- Job: close one side of a drone's watertight box and hold four motor sockets. 40 needed a year.
- Measure from the wall's middle, at the top of the box floor.
- It stands between the front and rear walls, whose inner faces are 269 mm apart.
- The frame behind has posts at ±34 mm with M2.5 inserts at heights 24 and 52 mm. A 1 mm layer of elastic sealant lies between frame and wall.
- Between posts and corners the frame is open; the largest window is 85.5 x 50.7 mm, and is notched higher at the sockets.
- A lip lies over the wall at 64.7 mm, with notches 22.4 mm wide at ±65 mm that rise to 67.2 mm.
- The three-pole sockets are 13.8 mm high and 5.2 mm wide with round ends. They stand upright at ±79 and ±89 mm, height 52.5 mm, and are bedded in epoxy.
- Load: water 1 m deep, 10 kPa.

Water pressure is the only real load, and it is small. Over the largest window, 10 kPa bends a 1.5 mm sheet to about 6 MPa, while phenolic laminate bears around 100 MPa. So the wall is routed and drilled from 1.5 mm laminate, which needs no tooling.

The sockets set the cut-outs: four upright slots of 14 x 5.4 mm, 0.1 mm clear all round, so that epoxy can seal them. At 10 mm pitch, 4.6 mm of sheet remains between neighbours.

The wall is 268 mm long, 0.5 mm clear of the front and rear walls at each end, and the gaps are filled with the elastic sealant. A printed frame of this length can come out 0.3%, or 0.8 mm, short, and a wall of the full 269 mm then does not go in. Its top edge ends 0.2 mm under the lip, with two 20 mm tabs in the notches. The screw holes are 3.1 mm for M2.5, because the printed frame sets their pattern.

CAD program (build123d, mm):

```python
"""Side wall. x = 0 is its middle; the top of the box floor is at y = 98, so heights from the floor are y - 98."""

from build123d import *

PLATE = 2
SKIN = 1.5
COARSE = {2: 2.6, 2.5: 3.1, 3: 3.6}
FLOAT_H = 90
SADDLE_H = 6
SEAM = 0.2
DECK_Z = FLOAT_H + SADDLE_H
FLOOR_Z = DECK_Z + PLATE
BOX_HALF, BOX_H = 136, 70
LID_Z = FLOOR_Z + BOX_H
GASKET_SET = 1.3
WALL_IN = BOX_HALF - SKIN
END_GAP = 0.5  # sealant at each end; the printed frame can come out 0.8 short in all
FRAME_Z = LID_Z - SKIN - GASKET_SET
LIP_H = 2.5
POST_AT = 34
WALL_SCREW_Z = (122, 150)
TAB_AT, TAB_W = 65, 20
SOCKET_Y, SOCKET_Z, SOCKET_W, SOCKET_H = (79, 89), 150.5, 5.2, 13.8  # MR30 motor plugs


def both(points):
    """The points and their mirror images in the y axis, in one run."""
    return [*points, *[(-x, y) for x, y in reversed(points)]]


WALL_SCREWS = both([(POST_AT, z) for z in WALL_SCREW_Z])


def screw_holes(points, thread=2.5, fit=COARSE):
    with Locations(*points):
        Circle(fit[thread] / 2, mode=Mode.SUBTRACT)


def near(sketch, points):
    return [sketch.vertices().sort_by_distance((x, y, 0))[0] for x, y in points]


def wall_outline(half):
    top = FRAME_Z - LIP_H - SEAM
    with BuildSketch() as wall:
        with Locations((0, FLOOR_Z)):
            Rectangle(2 * half, top - FLOOR_Z, align=(Align.CENTER, Align.MIN))
        with Locations((-TAB_AT, top), (TAB_AT, top)):
            Rectangle(TAB_W, FRAME_Z - top, align=(Align.CENTER, Align.MIN))
        fillet(near(wall, both([(TAB_AT - TAB_W / 2, top), (TAB_AT + TAB_W / 2, top)])), 1.1)
        screw_holes(WALL_SCREWS)
    return wall.sketch


blank = wall_outline(WALL_IN - END_GAP)
with BuildPart() as wall:
    with BuildSketch():
        add(blank)
        with Locations(*both([(y, SOCKET_Z) for y in SOCKET_Y])):
            SlotOverall(SOCKET_H + 0.2, SOCKET_W + 0.2, rotation=90, mode=Mode.SUBTRACT)
    extrude(amount=SKIN)

result = wall.part
```
